Design the propeller for the two rotors of a racing quadcopter that turn clockwise seen from above: 5 inches across, 4 inches of pitch, 13 N of thrust at about 28,000 rpm. It sits on a flat seat 9.6 mm wide with radial grip grooves, over a 5 mm stud that ends 13 mm above the seat and must also take a flanged M5 lock nut 5 mm high. At the blades' height the nearest fixed part of the aircraft is 67.4 mm from the axis, and the blades strike gates and turf daily, so they should bend before they shatter; the aircraft built in a year need 3,000, before spares.

Blades that must bend and be replaced by the thousand point to injection-moulded polycarbonate. Three blades reach a radius of 63.5 mm, about 4 mm short of the nearest part. At 36 mm radius a blade drops 5.6 mm over 12.9 mm of width, which gives 98 mm of pitch, close to 4 inches.

Measured upright, thickness falls from 1.9 mm at the root to 0.9 mm at the tip, where bending is least. The trailing edge ends in a 0.3 mm land, and a 0.6 mm fillet joins blade to hub.

The hub is 7 mm high, so hub and nut leave 1 mm of stud showing. Its outside has 1 degree of draft each way from mid-height. Six pockets, 5 mm deep, break up a wall of 4.2 mm that would otherwise sink. The mould is gated in the middle, and drilling the 5.1 mm bore removes the gate.

The part in FreeCAD (millimetres):

```python
"""Clockwise propeller."""

import math
import FreeCAD as App
import Part
from FreeCAD import Vector

PROP_HUB_D, PROP_HUB_H, PROP_BORE, PROP_DRAFT, BLADES = 13.5, 7, 5.1, 1, 3
PROP_POCKETS, PROP_POCKET_R, PROP_POCKET_D, PROP_POCKET_DEPTH = 6, 4.7, 2, 5
FOIL = [(0, 0, 0), (0.25, 0.25, 0.72), (0.5, 0.8, 0.98), (0.75, 0.98, 0.7), (1, 0.2, 0)]
BLADE_EDGE, BLADE_BLEND = 0.3, 0.6  # land on the trailing edge; radius at the hub
BLADE_TAIL, BLADE_SHOULDER = 1.2, 0.85
BLADE = [(4.6, 4, 5.6, -4, 1.6, 1.9, 0.3), (10, 4.6, 6, -5, 0.9, 1.8, 0.4), (18, 5.6, 6.3, -6.4, 0, 1.6, 0.6),
         (27, 6.1, 6.3, -7.2, -0.3, 1.5, 0.7), (36, 5.8, 6.2, -7.1, 0.6, 1.3, 0.6), (45, 4.8, 6.1, -6.2, 2.2, 1.1, 0.5),
         (53, 3.4, 6, -4.8, 3.5, 1.05, 0.3), (59.5, 1.6, 5.9, -3.6, 4.5, 1, 0.2), (63.4, -0.6, 5.6, -3, 5, 0.8, 0.1)]


def turned(profile):
    """The half section of a round piece from points (radius, z), to revolve about z."""
    points = [Vector(radius, 0, z) for radius, z in profile]
    return Part.Face(Part.makePolygon(points + points[:1]))


def blade_line(row, lift=0.0):
    """Points across a blade from the leading to the trailing edge: its camber line (lift 0), back (1) or face (-1)."""
    radius, lead_y, lead_z, trail_y, trail_z, thickness, camber = row
    lead, trail, up = Vector(radius, lead_y, lead_z), Vector(radius, trail_y, trail_z), Vector(0, 0, 1)
    chord = (trail - lead) * max(1 - BLADE_TAIL / (trail - lead).Length, 0.75)
    return [*[lead + chord * root ** 2 + up * (camber * arch + lift * (BLADE_SHOULDER * root + (thickness - BLADE_SHOULDER / 2) * belly) / 2) for root, arch, belly in FOIL],
            trail + up * (lift * BLADE_EDGE / 2)]


def blade_section(row):
    """One curve over the back, round the nose and along the face; then the tail."""
    back_edge, *points, face_edge = blade_line(row, 1)[:0:-1] + blade_line(row, -1)
    curve = Part.BSplineCurve()
    curve.interpolate(Points=points, Parameters=[float(i) for i in range(len(points))])
    tail = Part.makePolygon([points[-1], face_edge, back_edge, points[0]])
    return Part.Wire([curve.toShape(), *tail.Edges])


hub, bore, half = PROP_HUB_D / 2, PROP_BORE / 2, PROP_HUB_H / 2
draft = half * math.tan(math.radians(PROP_DRAFT))
origin, axis = Vector(0, 0, 0), Vector(0, 0, 1)

blade = Part.makeLoft([blade_section(row) for row in BLADE], True, False, False, 8)
part = turned([(bore, 0), (hub - draft, 0), (hub, half), (hub - draft, PROP_HUB_H), (bore, PROP_HUB_H)]).revolve(origin, axis, 360)
part = part.fuse([blade.rotated(origin, axis, i * 360 / BLADES) for i in range(BLADES)])

roots = [e for e in part.Edges if isinstance(e.Curve, Part.BSplineCurve)
         and all(abs(math.hypot(p.x, p.y) - hub) < 0.1 for p in e.discretize(3))]
part = part.makeFillet(BLADE_BLEND, roots)

pocket = Part.makeCone(PROP_POCKET_D / 2, PROP_POCKET_D / 2 - 0.1, PROP_POCKET_DEPTH, Vector(PROP_POCKET_R, 0, 0))
part = part.cut([pocket.rotated(origin, axis, 30 + i * 360 / PROP_POCKETS) for i in range(PROP_POCKETS)])

result = part.mirror(origin, Vector(0, 1, 0))
Part.show(result)
```
